Lines and hands come near the 200 mm propeller of a survey vehicle, so its blade tips need a ring round them that takes a 250 N push at any point without touching the blades. Three struts of 316 stainless steel, 6.35 mm thick and 120 degrees apart, end 106.9 mm from the shaft's axis and reach from 10 to 23 mm ahead of the propeller's middle plane. The ring lives in sea water, and six are made each year.

What decides the section is the stress in the ring between two struts, more than how far it gives. I use a strip of 316, 45 mm long and 3.04 mm thick, laser-cut, rolled shut to 220 mm outside and welded. It can then be welded to the struts as well.

The inside stands 7 mm off the blade tips. Taken as a straight beam free at its ends, the 227 mm of strip between two struts bends 3.0 mm under 250 N, so the blades stay clear. The same rough beam puts the steel at its yield of about 205 MPa. With ends held by the welds, it is half that.

The strip reaches from 26 mm behind the propeller's middle plane to 19 mm ahead of it. That covers the tips on both sides and gives each strut a 9 mm lap for its weld.

CAD program (FreeCAD, mm):

```python
"""Guard ring. z runs ahead along the shaft's axis from the ring's aft edge; the propeller's middle plane is at z = 26."""

import FreeCAD as App
import Part
from FreeCAD import Vector

GUARD_L = 45
GUARD_R = 110
GUARD_T = 3.04


def hoop(r0, r1, z0, z1):
    base = Vector(0, 0, z0)
    return Part.makeCylinder(r1, z1 - z0, base).cut(Part.makeCylinder(r0, z1 - z0, base))


ring = hoop(GUARD_R - GUARD_T, GUARD_R, 0, GUARD_L)

result = ring
Part.show(result)
```
